Front half of a toy robot's trunk, 60,000 a year. X is from the middle, heights are from the floor, depth runs forward from the joint with the back shell.

- Back shell clamps from behind at X/height ±32/285, ±38/254, ±21/224.
- Head: upright journal 13.7 mm across, from height 295 down 4.6 mm, with a friction ring on an 11 mm core, 2.2 mm down; then a 17 mm flange to 7 mm.
- Arms: journals 15 mm across from X ±53 inward 4.6 mm, height 284; 18.6 mm flange to 7 mm; friction ring on an 11 mm core, 9.1 mm in.
- Circuit board: front face at depth 21, holes at X ±13.5, height 251.
- Push button: kite 17 × 13.5 mm, heights 243.5 to 257, flange face at depth 29.
- Switch, 8 × 9 mm, passes through at X −16, height 259.
- Pull strip, 6.5 × 1 mm, enters the switch from the −X side, with its back face at depth 32.4.
- The head lamp's wires are tied up at X 0, height 268, depth 9.
- Armour seats at depth 38, height 283; its 9 mm screw needs a 13 mm hexagon nut, 9 mm long, from depth 30.4 back.
- Pelvis top plate, heights 207 to 209, is open to X ±24.3 and depth 9.2.
- Gearbox, 34 mm wide, stands up through the waist to height 211.4; at height 209 it reaches forward to depth 9.
- A hand 53 mm outside the shoulder is pulled down with 90 N.

Head and arms have flanges wider than their journals, so they can't be pushed in from outside. I split every seat on the joint plane: the limbs are laid in and the back shell traps them. Each half-seat is open at the parting, so an ABS moulding draws in one line without side cores.

The walls are 2 mm. Thicker sleeves carry the journals with 0.3 mm of play, and a separate rib at each shoulder gives the friction ring its 14 mm track.

Six 5 mm bosses take the shell screws. Two more end at depth 21 and set the board's height. The wall round the button is thickened back to depth 29, where the button's flange stops.

The nut is cemented from behind into a 13.1 mm hexagon pocket, so the armour's screw pulls it against the pocket's floor. At the waist, two hooks pass through the pelvis's opening and catch 4.2 mm under its top plate, which saves screws there.

The part in FreeCAD (millimetres):

```python
"""Torso front. Y is the height above the floor, Z the depth forward of the joint; names in _Z are heights, those in _H depths."""

import math
import FreeCAD as App
import Part
from FreeCAD import Vector

WALL = 2.0
DRAFT = 1.0  # degrees, on walls
CORE_DRAFT = 0.6  # degrees, on ribs, bosses and bores
PLAY = 0.3  # on the diameter of a moulded bearing
GAP = 0.2  # between moulded faces that pass each other
DEEP = 80  # beyond every shell
SCREW_D = 2.6  # shell screws
PILOT_D = 2.1
BOSS_D = 5.0
SPIGOT = 1.0
BOND = 0.1
NECK_Z = 295
SHOULDER_Z, SHOULDER_X = 284, 53
RING_GROOVE = 2.6
PIVOT_D = 13.7
PIVOT_LONG = 4.4
PIVOT_FLANGE = 17
PIVOT_END = 7
SHOULDER_D, SHOULDER_FLANGE, SHOULDER_RING = 15, 18.6, 9.1
SHOULDER_END = SHOULDER_RING + RING_GROOVE / 2 + 1.3
BOLT_D = 9
NUT_FLATS, NUT_HIGH, NUT_DEEP = 13, 9, 9.6  # how far under the head the nut begins; its flanks then bear as the head seats
WAIST_Z = 209.2
CHEST_BOLT, CHEST_SEAT = (0, 283), 40
CHEST_NUT = CHEST_SEAT - NUT_DEEP
TORSO_SCREWS = [(side * x, z) for x, z in ((32, 285), (38, 254), (21, 224)) for side in (-1, 1)]
BUTTON_AT = (0, 251)
BUTTON_FLANGE = 29
BOARD_H = 21
BOARD_HOLE_X = 13.5
TAB_SWITCH, TAB_SWITCH_SIZE = (16, 8), (8, 9, 13.4)  # its place from the board's middle, seen from behind, and its size; it stands on the board's front face and through the torso's wall
STRIP_Z = BUTTON_AT[1] + TAB_SWITCH[1]
STRIP_H = 32.4
TIE_AT = (0, 268)
TIE_POST = 4
TIE_H = 9
PELVIS_TOP = 209


def slope(degrees):
    return math.tan(math.radians(degrees))


def polar(radius, degrees, centre=(0, 0)):
    return (centre[0] + radius * math.cos(math.radians(degrees)), centre[1] + radius * math.sin(math.radians(degrees)))


def flipped(points):
    return tuple((-p[0], *p[1:]) for p in reversed(points))


def whole(half):
    """A symmetric outline from its right half."""
    return (*half, *(p for p in flipped(half) if p[0]))


def paired(*outlines):
    return [*outlines, *map(flipped, outlines)]


def oblong(x0, x1, y0, y1):
    return ((x0, y0), (x1, y0), (x1, y1), (x0, y1))


def hexagon(flats, centre=(0, 0)):
    return tuple(polar(flats / math.sqrt(3), 60 * k, centre) for k in range(6))


def inset(points, by):
    """The outline with each side moved in by that much."""
    way = math.copysign(1, sum(a[0] * b[1] - b[0] * a[1] for a, b in zip(points, (*points[1:], points[0]))))
    moved = []
    for before, here, after in zip((points[-1], *points), points, (*points[1:], points[0])):
        n, m = (Vector(a[1] - b[1], b[0] - a[0], 0).normalize() * way for a, b in ((before, here), (here, after)))
        step = (n + m) * (by / (1 + n.dot(m)))
        moved.append((here[0] + step.x, here[1] + step.y))
    return tuple(moved)


def stroke(*line, wide=1.1):
    """The outline of a band along a line of points."""
    ways = [Vector(a[1] - b[1], b[0] - a[0], 0).normalize() for a, b in zip(line, line[1:])]
    steps = [(n + m) * (wide / 2 / (1 + n.dot(m))) for n, m in zip([ways[0], *ways], [*ways, ways[-1]])]
    left, right = ([(p[0] + side * s.x, p[1] + side * s.y) for p, s in zip(line, steps)] for side in (1, -1))
    return (*left, *reversed(right))


def face_of(corners):
    return Part.Face(Part.makePolygon([*corners, corners[0]]))


def prism(points, z0, z1, draft):
    """The outline at z0, drawn to z1; it narrows by the draft, or widens by a negative one."""
    low = [Vector(x, y, z0) for x, y in points]
    high = [Vector(x, y, z1) for x, y in inset(points, abs(z1 - z0) * slope(draft))]
    sides = [(low[k - 1], low[k], high[k], high[k - 1]) for k in range(len(low))]
    return Part.Solid(Part.Shell([face_of(corners) for corners in (low, high, *sides)]))


def post(at, d, z0, z1, draft):
    """A round post or hole along Z, d across at z0; it narrows to z1 by the draft."""
    long = abs(z1 - z0)
    return Part.makeCone(d / 2, d / 2 - long * slope(draft), long, Vector(*at, z0), Vector(0, 0, z1 - z0))


def turned(profile, origin, axis=Vector(0, 0, 1), out=Vector(1, 0, 0)):
    """A solid of revolution from (radius, length) points, drawn on the side that out points to."""
    return face_of([origin + out * r + axis * z for r, z in profile]).revolve(origin, axis, 360)


def spool(steps, origin, axis):
    """Cylinders (d, from, to) in a row on an axis."""
    profile = [(0, steps[0][1])]
    for d, start, end in steps:
        profile += [(d / 2, start), (d / 2, end)]
    profile.append((0, steps[-1][2]))
    return turned(profile, origin, axis, Vector(0, 0, -1))


def notch(outline, high):
    """A gap in a rim or rib, open toward the parting."""
    return prism(outline, -2, high, DRAFT)


def curve_through(rows, count=240):
    """Fine rows on curves that pass through the given ones and never overshoot them."""
    steps = [math.hypot(b[0] - a[0], max(abs(v - u) for u, v in zip(a[1:4], b[1:4]))) for a, b in zip(rows, rows[1:])]
    rates = [[(v - u) / h for u, v in zip(a, b)] for a, b, h in zip(rows, rows[1:], steps)]
    slopes = [rates[0], *([2 * p * q / (p + q) if p * q > 0 else 0 for p, q in zip(a, b)] for a, b in zip(rates, rates[1:])), rates[-1]]
    starts, fine = [0], []
    for h in steps:
        starts.append(starts[-1] + h)
    for i in range(count + 1):
        s = starts[-1] * i / count
        k = max(j for j in range(len(steps)) if starts[j] <= s)
        t, h = (s - starts[k]) / steps[k], steps[k]
        fine.append([(1 + 2 * t) * (1 - t) ** 2 * a + t * (1 - t) ** 2 * h * p + t * t * (3 - 2 * t) * b + t * t * (t - 1) * h * q
                     for a, b, p, q in zip(rows[k], rows[k + 1], slopes[k], slopes[k + 1])])
    return fine


def lofted(rows, wall=0.0, sections=25):
    """A smooth half body along Y through rows (y, x0, x1, height, fullness); fullness 0.55 is an ellipse, 1 nearly square."""
    fine = curve_through(rows)
    if wall:  # the outlines move square to themselves
        first, last, pick = fine[0][0], fine[-1][0], min if wall > 0 else max
        outer, fine = fine, []
        for row in outer:
            y = first + wall + (row[0] - first) * (1 - 2 * wall / (last - first))
            near = [(r, math.copysign(math.sqrt(max(wall**2 - (r[0] - y) ** 2, 0)), wall)) for r in outer if abs(r[0] - y) <= abs(wall) + 1e-6]
            fine.append([y, -pick(-r[1] - w for r, w in near), pick(r[2] - w for r, w in near), pick(r[3] - w for r, w in near), row[4]])
    wires, foot = [], -0.5 if wall else 0
    for k in range(sections):
        y, x0, x1, high, full = fine[k * (len(fine) - 1) // (sections - 1)]
        lean, rise = slope(1.5) * (1 - 2 * k / (sections - 1)), 3 * full * (high - foot)
        start, top, end = Vector(x0, y, foot), Vector((x0 + x1) / 2, y + lean * (high - foot), high), Vector(x1, y, foot)
        ways = [Vector(slope(2), lean, 1) * rise, Vector(1.5 * full * (x1 - x0), 0, 0), Vector(slope(2), -lean, -1) * rise]
        poles = [start, start + ways[0] * (1 / 3), top - ways[1] * (1 / 3), top + ways[1] * (1 / 3), end - ways[2] * (1 / 3), end]
        arch = Part.BSplineCurve()
        arch.buildFromPolesMultsKnots(poles, [4, 2, 4], [0.0, 1.0, 2.0], False, 3)
        wires.append(Part.Wire([arch.toShape(), Part.makeLine(end, start)]))
    return Part.makeLoft(wires, True, False, False, 8)


def smooth_even(*rows):
    """Rows (y, half width, height, fullness) of a body that is the same left and right."""
    full_rows = [(y, -half, half, high, full) for y, half, high, full in rows]
    return lambda wall=0.0: lofted(full_rows, wall)


def column(outline, z0, z1, draft):
    """A prism with draft, which has its outline halfway up."""
    return prism(inset(outline, -(z1 - z0) / 2 * slope(draft)), z0, z1, draft)


def top_of(skin):
    return skin().BoundBox.ZMax + 3.5


def raised(skin, outlines, high):
    """Panels that stand that high on a skin."""
    outer, top = skin(-high), top_of(skin)
    return [outer.common(column(outline, 0, top, CORE_DRAFT)) for outline in outlines]


def sunk(skin, outlines, deep):
    """What panels or lines that deep take out of a skin."""
    floor, top = skin(deep), top_of(skin)
    return [column(outline, -0.2, top, -CORE_DRAFT).cut(floor) for outline in outlines]


def windows(outlines, level):
    """Openings that have their outlines at that level, and widen outward."""
    return [column(outline, level - 40, level + 40, -CORE_DRAFT) for outline in outlines]


def room(skin, kept):
    """The hollow of the skin, less the bosses and ribs that stand in it."""
    return skin(WALL).cut(kept)


def bosses(spots):
    return [post(at, BOSS_D, -SPIGOT, DEEP, -CORE_DRAFT) for at in spots]


def spigots(spots):
    return [post(at, BOSS_D - 0.4, 1, -SPIGOT, DRAFT) for at in spots]


def pilots(spots, deep, mouth=-SPIGOT):
    """Holes for tapping screws, each with a lead-in."""
    return [turned([(0, -1), (SCREW_D / 2, -1), (SCREW_D / 2, 0), (PILOT_D / 2, 0.4), (PILOT_D / 2 - deep * slope(CORE_DRAFT), deep), (0, deep)], Vector(*at, mouth)) for at in spots]


def rib(x0, x1, y0, y1):
    """A rib in a shell's hollow, that thick at its free edge."""
    return prism(oblong(x0, x1, y0, y1), -1, DEEP, -CORE_DRAFT)


TORSO_SIDES = ((WAIST_Z, 27), (218, 29), (232, 35), (245, 43), (260, 51), (274, SHOULDER_X), (287, SHOULDER_X), (NECK_Z, 52))
BREAST = smooth_even(*((z, x, h, k) for (z, x), (h, k) in zip(TORSO_SIDES, ((22, 0.8), (24, 0.75), (29, 0.7), (32.5, 0.62), (35, 0.58), (36.5, 0.58), (33.5, 0.62), (22, 0.75)))))
BUTTON = whole(((0, 243.5), (8.5, 253), (6.5, 257), (0, 257)))
ABS_PLATES = [whole(((0, 212), (9, 212), (11, 214), (10, 219), (0, 219))), whole(((0, 220), (7, 220), (10, 228), (0, 228))), whole(((0, 229), (11, 229), (13, 235), (0, 235))), *paired(((11, 221), (17, 221), (20, 226), (12, 227)))]
ABS_LINES = [stroke((-5, 219.4), (-3.5, 215.5), (3.5, 215.5), (5, 219.4)), stroke((-7.5, 228.4), (-5.5, 223.5), (5.5, 223.5), (7.5, 228.4))]
WAIST_LINES = paired(*(oblong(x, x + 1, 210.5, 215) for x in (13, 15.5, 18, 20.5)))


def pivot_sleeves():
    """Where the walls are thickened round the neck and the shoulders, and the ribs that the shoulders' rings rub in."""
    wide = PIVOT_D + PLAY + 2 * WALL
    yield rib(-wide / 2, wide / 2, NECK_Z - PIVOT_LONG + 0.2, NECK_Z)
    for side in (-1, 1):
        for near, far in ((0, PIVOT_LONG - 0.2), (SHOULDER_RING - RING_GROOVE / 2, SHOULDER_RING + RING_GROOVE / 2)):
            yield rib(side * (SHOULDER_X - far), side * (SHOULDER_X - near), SHOULDER_Z - SHOULDER_D / 2 - WALL, NECK_Z)


def pivot_seats():
    neck_seat = [(PIVOT_D + PLAY, -3, PIVOT_LONG), (PIVOT_FLANGE + 0.6, PIVOT_LONG, PIVOT_END + 0.3)]
    shoulder_seat = [(SHOULDER_D + PLAY, -3, PIVOT_LONG), (SHOULDER_FLANGE + 0.6, PIVOT_LONG, PIVOT_END + 0.3), (PIVOT_D + PLAY, PIVOT_END + 0.3, SHOULDER_END + 1)]
    return [spool(neck_seat, Vector(0, NECK_Z, 0), Vector(0, -1, 0)), *(spool(shoulder_seat, Vector(side * SHOULDER_X, SHOULDER_Z, 0), Vector(-side, 0, 0)) for side in (-1, 1))]


def waist_hooks():
    """They pass through the pelvis's top and catch under it."""
    under_top = PELVIS_TOP - WALL - 0.3
    hook = ((21.5, under_top - 2), (28.5, under_top - 2), (28.5, under_top), (24, under_top), (24, WAIST_Z + 1), (21.5, WAIST_Z + 1))
    return [prism(outline, 0, 9, CORE_DRAFT) for outline in paired(hook)]


def waist_gap():
    return notch(oblong(-19, 19, WAIST_Z - 3, WAIST_Z + 3.5), 17.6)


def board_screws():
    return [(BUTTON_AT[0] + side * BOARD_HOLE_X, BUTTON_AT[1]) for side in (-1, 1)]


inside = [*bosses(TORSO_SCREWS), *pivot_sleeves(), *(post(at, BOSS_D, BOARD_H, DEEP, -CORE_DRAFT) for at in board_screws()), post(TIE_AT, TIE_POST, TIE_H - 4, DEEP, -CORE_DRAFT),
          prism(hexagon(NUT_FLATS + 3, CHEST_BOLT), CHEST_NUT - NUT_HIGH, DEEP, -CORE_DRAFT), prism(inset(BUTTON, -1.8), BUTTON_FLANGE, DEEP, -CORE_DRAFT)]
long, wide = (size / 2 + GAP for size in TAB_SWITCH_SIZE[:2])
switch = oblong(-TAB_SWITCH[0] - long, long - TAB_SWITCH[0], STRIP_Z - wide, STRIP_Z + wide)

torso = BREAST().multiFuse([*waist_hooks(), post(CHEST_BOLT, 17, 20, CHEST_SEAT - WALL, DRAFT)])
torso = torso.fuse(prism(oblong(switch[0][0] - 7, switch[0][0] + 1, STRIP_Z - 3, STRIP_Z + 3), 25, STRIP_H, DRAFT))
torso = torso.multiFuse(raised(BREAST, ABS_PLATES, 2))
torso = torso.cut(sunk(BREAST, WAIST_LINES, 0.6) + sunk(BREAST, ABS_LINES, -1.5))
torso = torso.cut(room(BREAST, inside))
torso = torso.multiFuse(spigots(TORSO_SCREWS))
torso = torso.cut([*pivot_seats(), waist_gap(), *pilots(TORSO_SCREWS, 20), *pilots(board_screws(), 8, BOARD_H)])
torso = torso.cut([prism(hexagon(NUT_FLATS + BOND, CHEST_BOLT), CHEST_NUT, CHEST_NUT - NUT_HIGH - 1, -CORE_DRAFT), post(CHEST_BOLT, BOLT_D + 0.6, 15, DEEP, -CORE_DRAFT), *windows([inset(BUTTON, -0.3), switch], BUTTON_FLANGE)])

result = torso.removeSplitter()
Part.show(result)
```
